This part surrounds one propeller of a small quadcopter that flies near people. It guides the air and keeps the blades off walls.

Datum: rotor axis, z = 0 at the part's foot, 0 degrees along the inboard spoke.

- Propeller: 76 mm across, its plane at z = 20, air entering from above.
- Three spokes at 0 and ±120 degrees, tops at z = 1.5, up to 6.4 wide. Three 1.5 mm motor leads lie on the one at 0 degrees and must not be crushed, even if someone fits the part turned by 120 degrees.
- Posts, 4 mm across, at radius 44.5 and ±120 degrees, up to z = 25.5.
- A ring plate above, 85 mm bore, from z = 25.5 to 27. It should hold the part down without screws.
- A foam bumper with a 78.7 mm bore stretches round the outside, up to z = 24. It has a slot at 0 degrees, 5.2 wide and 3.5 deep from its top.
- Bumps arrive through the foam.
- 12,000 a year, all alike; low mass.

At 12,000 a year a mould pays, and polycarbonate takes bumps without shattering. The wall is 1.4 mm over most of its height and about 1 mm at the foot, which keeps a duct near 12 g.

The bore narrows to 77.7 mm and flares over its top 10 mm. At the propeller the tip gap is about 1.1 mm. A hard bump between the posts may still close it; that is the price of the thin wall.

The foot has three notches. Two are 1.5 mm high and sit on the outer spokes. The third is 3.6 high and leaves 2.1 for the leads. Near the top, an 87 mm ledge catches under the ring plate, while the 84.6 mm lip passes through it. The ledge is cut away at the posts.

A rib at 0 degrees drops into the foam's slot. Turned wrongly, it lands on a post 4 mm early, before the foot meets the leads. Its inner end lies at radius 40.5, so that it joins the wall over its whole height. From radius 41, the lowest 1.5 mm of the rib would stand up to 0.4 mm clear of the wall, and the mould would need a knife edge of steel in that gap.

The mould parts at the top of the ledge. The bore drafts 0.5 degree upward, and below a small seam 6 mm above the foot it opens the other way.

The part in CadQuery (millimetres):

```python
"""Duct."""

import cadquery as cq
from math import radians, tan

SPOKE_PITCH = 120
POST_R = 44.5  # from the rotor axis
HEAD_H = 1.3
PLATE_T = 3
RING_RISE = 24
Z_PLATE = HEAD_H
Z_BAY = Z_PLATE + PLATE_T
Z_RING = Z_BAY + RING_RISE
SKIRT = 1.5  # the duct's foot reaches so far below the top of the spokes
Z_SKIRT = Z_BAY - SKIRT
DUCT_H, DUCT_WALL, THROAT_D, LIP_D, LIP_T, FLARE_H, DRAFT = 27.5, 1.4, 77.6, 84.6, 1, 10, 0.5
OUTLET_H, OUTLET_STEP = 6, 0.2  # the seam round the foot of the bore
LEDGE_D, LEDGE_T, LEDGE_GAP, ROOT_R = 87, 0.8, 6, 0.35  # under the ring plate
KEY_W = 1.4
KEY_H = 4
NOTCH_W, LEAD_WAY_H = 7, 3.6
Z_LEDGE = Z_RING - Z_SKIRT  # in the duct; the mould parts here


def duct_wall():
    """The duct's wall in section, (radius, height): the outlet and the inside from the foot up, then the outside."""
    lean, knee = tan(radians(DRAFT)), DUCT_H - FLARE_H
    foot, seam, throat, lip = *(THROAT_D / 2 + z * lean for z in (0, OUTLET_H, knee)), LIP_D / 2
    outlet = [(seam + OUTLET_STEP + OUTLET_H * 2 * lean, 0), (seam + OUTLET_STEP, OUTLET_H), (seam, OUTLET_H)]
    inside = [outlet[-1], (throat, knee), (lip - LIP_T, DUCT_H)]
    outside = [(foot + DUCT_WALL, 0), (throat + DUCT_WALL, knee), (lip - 0.7, Z_LEDGE - LEDGE_T)]
    return outlet, inside, outside


outlet, inside, outside = duct_wall()
lip, rim, under = LIP_D / 2, LEDGE_D / 2, Z_LEDGE - LEDGE_T

outline = (
    cq.Workplane("XY")
    .moveTo(0, 0)
    .lineTo(*outside[0])
    .lineTo(*outside[1])
    .tangentArcPoint(outside[2], relative=False)
    .lineTo(rim, under)  # lip and ledge
    .lineTo(rim, Z_LEDGE)
    .lineTo(lip, Z_LEDGE)
    .lineTo(lip, DUCT_H)
    .lineTo(0, DUCT_H)
    .close()
)
ledge_roots = cq.selectors.BoxSelector((outside[2][0] - 0.1, under - 0.1, -1), (lip + 0.1, Z_LEDGE + 0.1, 1))
section = cq.Sketch().face(outline.val()).vertices(ledge_roots).fillet(ROOT_R)
duct = cq.Workplane("XZ").placeSketch(section).revolve(360, (0, 0, 0), (0, 1, 0))

bore = (
    cq.Workplane("XZ")
    .moveTo(0, 0)
    .lineTo(*outlet[0])
    .lineTo(*outlet[1])
    .lineTo(*outlet[2])
    .lineTo(*inside[1])
    .tangentArcPoint(inside[2], relative=False)  # inlet flare
    .lineTo(0, DUCT_H)
    .close()
    .revolve(360, (0, 0, 0), (0, 1, 0))
)
duct = duct.cut(bore)

# the ledge is open at the posts
gaps = (
    cq.Workplane("XY", origin=(0, 0, under - 1))
    .polarArray(lip + LEDGE_GAP / 2, SPOKE_PITCH, SPOKE_PITCH, 2)
    .rect(LEDGE_GAP, LEDGE_GAP)
    .extrude(LEDGE_T + 2)
    .edges("|Z")
    .fillet(1)
    .cut(cq.Workplane("XY", origin=(0, 0, under - 1)).circle(lip + 0.05).extrude(LEDGE_T + 2))
)
duct = duct.cut(gaps)

# the key, over the inboard spoke
key_l = POST_R - lip + 1.8  # starts within the wall, so that no gap is left below
key = (
    cq.Workplane("XY", origin=(0, 0, Z_LEDGE))
    .moveTo(POST_R - key_l / 2, 0)
    .rect(key_l, KEY_W)
    .extrude(-KEY_H, taper=2)
)
duct = duct.union(key)

for angle, high in ((0, LEAD_WAY_H), (SPOKE_PITCH, SKIRT), (-SPOKE_PITCH, SKIRT)):  # the motor leads pass through the high notch
    notch = cq.Sketch().trapezoid(NOTCH_W + 0.4, high, 86).vertices(">Y").fillet(ROOT_R)
    duct = duct.cut(
        cq.Workplane("YZ", origin=(0, 0, high / 2))
        .placeSketch(notch)
        .extrude(POST_R)
        .rotate((0, 0, 0), (0, 0, 1), angle)
    )

result = duct
```
